The front of a busbar block must show its ratings for as long as it is in service. The information goes on a flat moulded nylon face, in a free field 95 mm wide and 36 mm high between a row of ledges and the plug towers; nothing may stand proud enough to catch on a starter or a plug. The cabinet is dry, with air up to 40 °C, and fitters' hands rub the face during wiring. 50,000 are needed a year.

Ratings that must stay readable under rubbing hands call for a film tougher than paper, so I use white self-adhesive polyester, 0.1 mm thick. At that thickness nothing catches on it. It is 50 × 32.5 mm, which leaves 3.5 mm of the field's height for placing it by hand and ample room at the sides. The corners have a radius of 2 mm, because a sharp corner is where a label starts to lift. A steel-rule die cuts the outline in one stroke.

The model, in FreeCAD:

```python
"""Label."""

import FreeCAD as App
import Part
from FreeCAD import Vector

LABEL_W = 50
LABEL_L = 32.5
LABEL_T = 0.1
LABEL_R = 2

label = Part.makeBox(LABEL_W, LABEL_L, LABEL_T, Vector(-LABEL_W / 2, -LABEL_L / 2, 0))
corners = [
    e for e in label.Edges
    if abs(e.Vertexes[0].Z - e.Vertexes[1].Z) > LABEL_T / 2
]
label = label.makeFillet(LABEL_R, corners)

result = label
Part.show(result)
```
